A tank hangs from two rails under a drone's hub. This part carries one rail near a corner of the hub and guides a liquid hose. Datum: the rail's axis at the middle of its support; X along the rail, Y outward, Z up.

- Rail: 8 mm, in a rubber bush 11 mm outside and 7 mm long.
- Hub: flat underside at Z = 6.9 mm. Two M3 screws come down through it at (9.2, -7.9) and (13.2, -14.9) and reach 5.4 mm below it.
- Hose: 5 mm outside, passing (-11, 19, -6) level, at 58 degrees from X toward Y. It must slide freely there.
- The tank's lid is at Z = -27 mm.
- Load: a quarter of a 1.8 kg tank, 13 N at 3 g.
- 80 a year.

The rail, the screws and the hose lie in three directions, and the load is only 13 N. One PA12 piece printed in powder joins them without tooling.

The bush sits in a ring 14 mm across, with a 1.5 mm wall. A 1 mm lip closes one end to a 9 mm hole, so the bush can't be pushed through while the rail still passes freely. The other end is chamfered for pressing it in.

The screws are off to one side, so a flange 4.5 mm thick reaches over to two bosses. These are 7.4 mm across and 7.4 mm deep, with 4 mm holes for threaded inserts, because screws driven straight into nylon would wear it when the hub is serviced.

Left fully round, the nearer boss would clear the rail by only 0.2 mm. Powder printing can be out by 0.3 mm, and the rubber bush lets the rail move, so the two could rub. The lip's 9 mm hole therefore runs on past this boss, to X = 13 mm: that gives the rail 0.5 mm all round and takes 0.3 mm off the boss's side, only below its insert.

A thinner web, 2.5 mm, carries the hose's eye. The eye's 6 mm bore leaves the 5 mm hose loose, and it is 4 mm long.

The model, in FreeCAD:

```python
"""Left rail hanger."""

import FreeCAD as App
import Part
from FreeCAD import Vector
from math import cos, radians, sin

ARM_Z = 203
M3_INSERT = (4, 5)
LEAD_IN = 0.4
HUB_GAP = 21
BOARD_T = 1.6
HUB_FLOOR = ARM_Z - HUB_GAP / 2
HUB_UNDER = HUB_FLOOR - BOARD_T
CLIP_R = 71
CLIP_SCREWS = (15.5, 23.5)
RAIL_D = 8
RAIL_Y = 30
RAIL_Z = 184
BUSH_D = 11
BUSH_L = 7
RING_X = 60
RING_D = 14
HANGER_FLANGE = 2.5
HANGER_BOSS = 7.4
BUSH_LIP = 1
RAIL_WAY = 13  # the lip's hole runs on to this X, so that the rail clears the nearer screw boss
EYE_AT, EYE_TURN, EYE_D, EYE_BORE, EYE_L = (49, 49, 178), 58, 10, 6, 4  # the hose's eye: place in the drone, angle, outside, bore and length
X = Vector(1, 0, 0)
Z = Vector(0, 0, 1)


def on_arm(angle, along, across=0):
    """The plan position of a point given along and across an arm."""
    a = radians(angle)
    return along * cos(a) - across * sin(a), along * sin(a) + across * cos(a)


def lug(width, top, start, length):
    """A lug along X, round below the axis and square up to the top."""
    r = width / 2
    arc = Part.Arc(Vector(start, -r, 0), Vector(start, 0, -r), Vector(start, r, 0)).toShape()
    sides = Part.makePolygon([Vector(start, r, 0), Vector(start, r, top), Vector(start, -r, top), Vector(start, -r, 0)])
    return Part.Face(Part.Wire([arc] + sides.Edges)).extrude(X * length)


def plate(points, top, thickness):
    """A flat plate with the given outline, hanging down from the top."""
    corners = [Vector(x, y, top) for x, y in points]
    return Part.Face(Part.makePolygon(corners + corners[:1])).extrude(Z * -thickness)


CLIP_HOLES = [on_arm(30, CLIP_R, -s) for s in CLIP_SCREWS]

drop = HUB_UNDER - RAIL_Z
holes = [(x - RING_X, y - RAIL_Y) for x, y in CLIP_HOLES]
eye = App.Placement(Vector(EYE_AT[0] - RING_X, EYE_AT[1] - RAIL_Y, EYE_AT[2] - RAIL_Z), App.Rotation(Z, EYE_TURN))

ring = lug(RING_D, drop, -BUSH_L / 2, BUSH_L + BUSH_LIP)
flange = plate(
    [(-BUSH_L / 2, -RING_D / 2 - 2), (holes[1][0] - 2, holes[1][1] - 2), holes[1], holes[0], (BUSH_L / 2, -BUSH_D / 2), (-BUSH_L / 2, -BUSH_D / 2)],
    drop,
    HANGER_FLANGE + 2,
)
bosses = [Part.makeCylinder(HANGER_BOSS / 2, HANGER_BOSS, Vector(x, y, drop - HANGER_BOSS)) for x, y in holes]

hose_eye = lug(EYE_D, HUB_UNDER - EYE_AT[2], -EYE_L / 2, EYE_L)
hose_eye = hose_eye.cut(Part.makeCylinder(EYE_BORE / 2, EYE_L + 2, Vector(-EYE_L / 2 - 1, 0, 0), X))
hose_eye = hose_eye.transformed(eye.toMatrix())

stem = [eye.multVec(Vector(t * EYE_L / 2, s * EYE_D / 2, 0)) for s, t in ((-1, 1), (1, -1))]
arm = plate(
    [(-BUSH_L / 2, RING_D / 4), (BUSH_L / 2 + BUSH_LIP, RING_D / 2)] + [(p.x, p.y) for p in stem],
    drop,
    HANGER_FLANGE,
)

hanger = ring.multiFuse([flange, *bosses, hose_eye, arm]).removeSplitter()

for x, y in holes:
    hanger = hanger.cut(Part.makeCylinder(M3_INSERT[0] / 2, HANGER_BOSS + 2, Vector(x, y, drop - HANGER_BOSS - 1)))

mouth = Vector(-BUSH_L / 2, 0, 0)
hanger = hanger.cut(Part.makeCylinder(BUSH_D / 2, BUSH_L, mouth, X))
hanger = hanger.cut(Part.makeCylinder(RAIL_D / 2 + 0.5, BUSH_L / 2 + RAIL_WAY, mouth, X))
hanger = hanger.cut(Part.makeCone(BUSH_D / 2 + LEAD_IN, BUSH_D / 2, LEAD_IN, mouth, X))

result = hanger.removeSplitter()
Part.show(result)
```
